On a fertiliser coulter, a steel tube called the boot drops granules into the furrow. It must be held at a distance from the leg that carries it.

- Datum: the vertical plane through the furrow's middle. The boot is 25 mm wide, centred on it, with a flat flank 50 mm across. It is stainless steel 304 with a 1.5 mm wall.
- The leg's flat flank lies 43.2 mm to one side of that plane. Its tail is at least 35 mm high here.
- The joint's centre is 112 mm up the boot from its mouth.
- Soil or a stone may push the mouth sideways or rearward with 400 N.
- The joint is permanent, wet and abrasive.
- Five on each machine, 125 a year.

The task is to fill 43.2 - 12.5 = 30.7 mm between two flat steel faces and weld to both. A piece of 25 mm square S355 bar, sawn to 30.7 mm, does that with no further work.

Square bar offers four straight seams at each end, and its flats show whether it has turned as it is set up. The boot is stainless, so the seams on it take 309L filler. At 25 mm it leaves room for a weld on the leg's 35 mm tail and on the boot's 50 mm flank.

A side push at the mouth gives 400 N x 112 mm = 45 N m. The bar's section modulus is 25³ / 6 = 2,600 mm³, so the stress is about 17 MPa. The weak spot is the boot's 1.5 mm wall. With a bar half as wide as the flank, the flank yields at 210 N/mm² x 1.5² x 25 x 4.83 = 57 N m, or under a straight push of 3,600 N. The load takes 45 / 57 + 400 / 3,600 = 90% of that. It holds when new, but the strength goes with the square of the wall, and 0.08 mm of wear uses up the rest: too little for an abrasive place. The boot must get a 2 mm wall, with the same outside. The load then takes 90% x (1.5 / 2)² = 51%, over 0.5 mm may wear away, and the bar stays as it is. The piece is powder coated with the leg.

The model, in CadQuery:

```python
"""Boot packer. Its end on z = 0 lies against the leg, 43.2 mm from the furrow's middle; z points to the boot."""

import cadquery as cq

CHEEK_T = 15
BUSH_WALL = 1.5
END_FLOAT = 0.4
LEG_SLEEVE_OUT = 6
LEG_COLLAR = (46, 8)
LEG_CLAMP_X = 20
LEG_BLOCK = 25
LEG_CHEEK_X = LEG_CLAMP_X + CHEEK_T / 2
LEG_FACE_X = LEG_CHEEK_X + LEG_COLLAR[1] + END_FLOAT / 2 + BUSH_WALL + LEG_SLEEVE_OUT
LEG_BOOT = (25, 50, 1.5)

PACKER_L = LEG_FACE_X - LEG_BOOT[0] / 2

packer = cq.Workplane("XY").rect(LEG_BLOCK, LEG_BLOCK).extrude(PACKER_L)

result = packer
```
